Inside the right wheel drive of a walking trainer, one piece must stand off the aluminium drive plate and hold both the plastic cover and the motor's circuit board. Take the plate's inner face and the lower of two M5 plate screws as datum; the second screw is 40 mm above. Three M4 cover screws come from the rear, 12 mm from the plate, at heights -16, 99 and 167 mm. The board sits on the front on four M3 screws, 9 and 57 mm from the plate, at heights 76 and 154 mm. Its power transistors, at height 103 mm, must lose their heat through a soft pad. The cover leaves 79 mm of depth and heights from -35 to 175 mm, and a gearbox begins 26 mm ahead of the cover's rear wall. Yearly need: 80.

Heat decides the material. The transistors press on this piece through their pad, and aluminium leads the heat on into the drive plate. 6061-T6 also takes threads directly, so no inserts or nuts are needed behind the cover.

A plain length of flat bar does everything: 10 mm thick, 64 mm deep and 205 mm long, sawn and then drilled and tapped in a jig. The depth puts 5.5 mm of metal beyond the threads of the outer board screws. The length leaves 4 mm above the thread of the top cover screw and stays inside the cover. The 10 mm thickness leaves 2.5 mm on each side of the M5 threads in the edge, and about 16 mm free to the gearbox.

The M4 and M3 holes go right through, which makes tapping simple. The two M5 threads are blind, 12 mm deep.

CAD program (CadQuery, mm):

```python
"""Right drive post. X points forward, Z up, and the finished post runs from the plate's inner face (y = 0) toward +Y.
The lower M5 plate screw, the brief's datum, lies at x = -253.5, z = 100, so heights here are 100 more than in the brief."""

import cadquery as cq

PITCH = {2: 0.4, 3: 0.5, 4: 0.7, 5: 0.8, 6: 1, 8: 1.25, 10: 1.5, 12: 1.75, 16: 2}  # ISO 261 coarse
SEAM = 0.5
PLATE_Y = 388
PLATE_REAR = -262
COVER_WALL = 3
COVER_SCREW_Y, COVER_SCREW_Z = 376, (84, 199, 267)
POST_T, POST_W, POST_Z, POST_SCREW_Z = 10, 64, (68, 273), (100, 140)
DRIVE_HOLES = (48, 78)
DRIVE_BOARD_AT = (355, 215)

POST_X = PLATE_REAR + SEAM + COVER_WALL


def tapped(body, plane, points, m, depth):
    """A blind thread, with the tap drill's run-out under it."""
    return (
        body.copyWorkplane(plane)
        .pushPoints(points)
        .hole(m, depth)
        .pushPoints(points)
        .hole(round(m - PITCH[m], 1), depth + 2 * PITCH[m])
    )


post = cq.Workplane("XY", origin=(POST_X, 0, POST_Z[0])).box(
    POST_T, POST_W, POST_Z[1] - POST_Z[0], centered=False
)
post = tapped(post, cq.Workplane("XZ"), [(POST_X + POST_T / 2, z) for z in POST_SCREW_Z], 5, 12)

result = (
    post.copyWorkplane(cq.Workplane("YZ", origin=(POST_X + POST_T, 0, 0)))
    .pushPoints([(PLATE_Y - COVER_SCREW_Y, z) for z in COVER_SCREW_Z])
    .hole(4)
    .center(PLATE_Y - DRIVE_BOARD_AT[0], DRIVE_BOARD_AT[1])
    .rarray(*DRIVE_HOLES, 2, 2)
    .hole(3)
)
```
